- Houses the motor of a pool robot's pump, under water down to 3 m, and carries the shaft's lower bearing.
- Datum: the underside of the pump's cap, 94 across, with four M4 threads on a 73 mm circle. Its spigot, 59.9 across, reaches 8 mm down into the can and bears an O-ring.
- Stator: 60 across, from 14 to 38 mm below the datum. Its windings are 56 across and reach 5 mm further at both ends. It is bonded in.
- The rotor runs inside the stator with a gap of 0.6 mm all round.
- Lower ball bearing: 22 by 7, with its lower face 54 below the datum.
- A 6 mm lead leaves downward through an M12 × 1.5 gland.
- 0.8 N m at 2,700 rpm for hours; the heat has to reach the water.
- 500 a year.

Heat and the narrow rotor gap decide this part. It is turned from 316, which passes the stator's heat to the water through a 2 mm wall and stands chlorine. A plastic can would hold the heat in.

The stator's bore, 60.04, and the bearing's seat are cut in one chucking. That keeps the rotor centred within its 0.6 mm gap. The stator stops on a step 38 mm down; below it the bore narrows to 57, which still clears the windings.

The floor is 11 mm thick. It holds the 7 mm bearing seat with 2.5 mm left under the relief, and gives the gland's M12 thread its full depth. The gland sits 19.5 mm off centre, beside the bearing.

The body is 64 across and 58 long. A flange of 82 by 4 with four holes of 4.5 takes the screws into the cap. The mouth is chamfered so that it does not cut the O-ring.

CAD program (build123d, mm):

```python
"""Pump can."""

import math
from build123d import *

PUMP_CAN_D, PUMP_CAN_L, PUMP_CAN_END, PUMP_FLANGE, PUMP_PCD, PUMP_GLAND_X = 64, 58, 11, (82, 4), 73, 19.5
STATOR_D = 60
STATOR_Z = -38
LOW = (Align.CENTER, Align.CENTER, Align.MIN)
HIGH = (Align.CENTER, Align.CENTER, Align.MAX)


def polar(r, degrees):
    return r * math.cos(math.radians(degrees)), r * math.sin(math.radians(degrees))


def outline(points, inset=0):
    """A sketch through the points, drawn in by inset; a point's third value rounds that corner."""
    area = sum(a[0] * b[1] - b[0] * a[1] for a, b in zip(points, points[1:] + points[:1]))
    with BuildSketch() as sketch:
        Polygon(*[point[:2] for point in (points if area > 0 else points[::-1])], align=None)
        for x, y, r in (point for point in points if len(point) > 2):
            fillet(sketch.vertices().sort_by_distance((x, y, 0))[0], r)
        if inset:
            offset(amount=-inset, kind=Kind.INTERSECTION)
    return sketch.sketch


def turned(section):
    """A section of (radius, z) revolved about z."""
    with BuildPart() as part:
        revolve(Plane.XZ * outline(section), Axis.Z)
    return part.part


def round_about(d, count, z=0, start=0):
    return [Pos(*polar(d / 2, start + k * 360 / count), z) for k in range(count)]


PUMP_BEARING = (8, 22, 7)
PUMP_SCREWS, PUMP_FLOOR = round_about(PUMP_PCD, 4), PUMP_CAN_END - PUMP_CAN_L
LOWER_BEARING_Z = PUMP_FLOOR - PUMP_BEARING[2]
PUMP_CAN_SHAPE = [(PUMP_FLANGE[0] / 2, 0), (PUMP_FLANGE[0] / 2, -PUMP_FLANGE[1]), (PUMP_CAN_D / 2, -PUMP_FLANGE[1]), (PUMP_CAN_D / 2, 2 - PUMP_CAN_L), (PUMP_CAN_D / 2 - 2, -PUMP_CAN_L)]
PUMP_CAN_ROOM = [(STATOR_D / 2 + 0.5, 0), (STATOR_D / 2 + 0.02, -1.2), (STATOR_D / 2 + 0.02, STATOR_Z), (STATOR_D / 2 - 1.5, STATOR_Z), (STATOR_D / 2 - 1.5, PUMP_FLOOR),
                 (PUMP_BEARING[1] / 2 + 0.4, PUMP_FLOOR), (PUMP_BEARING[1] / 2 - 0.005, PUMP_FLOOR - 0.4), (PUMP_BEARING[1] / 2 - 0.005, LOWER_BEARING_Z), (9, LOWER_BEARING_Z), (9, LOWER_BEARING_Z - 1.5)]

with BuildPart() as part:
    add(turned([*PUMP_CAN_SHAPE, (0, -PUMP_CAN_L), (0, PUMP_CAN_ROOM[-1][1]), *reversed(PUMP_CAN_ROOM)]))
    with Locations(*PUMP_SCREWS):
        Cylinder(4.5 / 2, PUMP_FLANGE[1], align=HIGH, mode=Mode.SUBTRACT)
    with Locations((PUMP_GLAND_X, 0, -PUMP_CAN_L)):
        Cylinder(6, PUMP_CAN_END, align=LOW, mode=Mode.SUBTRACT)  # M12 x 1.5

result = part.part
```
